Every pitch joint of a robot's mast has a small motor whose rear bearing and brake need a common support. The same piece serves three joints, 450 a year. Datum: the seat's floor in the motor housing, plus toward the brake.

- Housing: 62 mm bore. Eight M3 cap screws on a 56 mm circle, heads 5.5 mm across, clamp the stack.
- Bearing 6803: 26 mm outside, from −1 to 4 mm. It must be free to slide, pushed by a wave washer that is 0.6 mm high when fitted.
- Brake: 46 mm across, its face at 6 mm, held by three M3 screws on a 39 mm circle. They end at 1.5 mm.
- A hub 19.5 mm across turns through the middle.
- Brake torque 0.6 N m.
- The bearing must run true to the housing bore.

What matters is that bearing and housing share one axis, so the part is turned from 6061-T6 with the 61.96 mm outside and the 26 mm bearing bore concentric.

The bore is 4.6 mm deep: 4 mm for the bearing and 0.6 mm for the wave washer. Behind it a lip with a 22 mm hole backs the washer and clears the 19.5 mm hub.

The outside is stepped. The flange is 4 mm thick where the eight tie screws pass, and a 48 mm boss raises the brake's face to 6 mm. The screw heads reach in to 50.5 mm, so they clear the boss.

Three M3 threads go right through and give the brake screws 4.5 mm of grip. At 0.6 N m each carries only 0.6 / (3 × 0.0195) = 10 N.

The part in build123d (millimetres):

```python
"""Brake carrier."""

import math
from functools import cache
from types import SimpleNamespace as Sizes
from build123d import *

CUT = Mode.SUBTRACT
CENTRE = [(0, 0)]


def polar(radius, angle):
    return radius * math.cos(math.radians(angle)), radius * math.sin(math.radians(angle))


def bolt_circle(diameter, count, first=None):
    return [polar(diameter / 2, (180 / count if first is None else first) + 360 * k / count) for k in range(count)]


LEAD_IN = 0.4
SLIP = 0.04
GEAR_17 = Sizes(d=62, body=62, length=26.5, out=46, pilot=20, bore=14.05, fix=bolt_circle(56, 8), fix_m=3, screws=bolt_circle(34, 8), m=4, stop=(27.5, 90), stop_m=4)
CARRIER_D = 62
TIE_SCREWS = GEAR_17.fix
BRAKE_SCREWS = bolt_circle(39, 3)


def rod(d, z0, z1, at=CENTRE, plane=Plane.XY, mode=Mode.ADD):
    with BuildSketch(plane.offset(z0)) as sketch:
        with Locations(*at):
            Circle(d / 2)
    extrude(sketch.sketch, amount=z1 - z0, dir=plane.z_dir, mode=mode)


def bore(d, z0, z1, at=CENTRE, plane=Plane.XY):
    rod(d, z0, z1, at, plane, CUT)


def turned(*profile, mode=Mode.ADD):
    """Revolves corners (diameter, z) about z; a third number chamfers that corner."""
    with BuildSketch(Plane.XZ) as sketch:
        Polygon(*((p[0] / 2, p[1]) for p in profile), align=None)
        for d, z, size in (p for p in profile if len(p) == 3):
            chamfer(sketch.vertices().sort_by_distance((d / 2, z))[0], size)
    revolve(sketch.sketch, Axis.Z, mode=mode)


@cache
def make_brake_carrier():
    with BuildPart() as part:
        turned((26, 0, LEAD_IN), (CARRIER_D - SLIP, 0, LEAD_IN), (CARRIER_D - SLIP, 4), (48, 4), (48, 6), (22, 6), (22, 4.6), (26, 4.6))
        bore(3.2, 0, 6, TIE_SCREWS)
        bore(3, 0, 6, BRAKE_SCREWS)
    return part.part


result = make_brake_carrier()
```
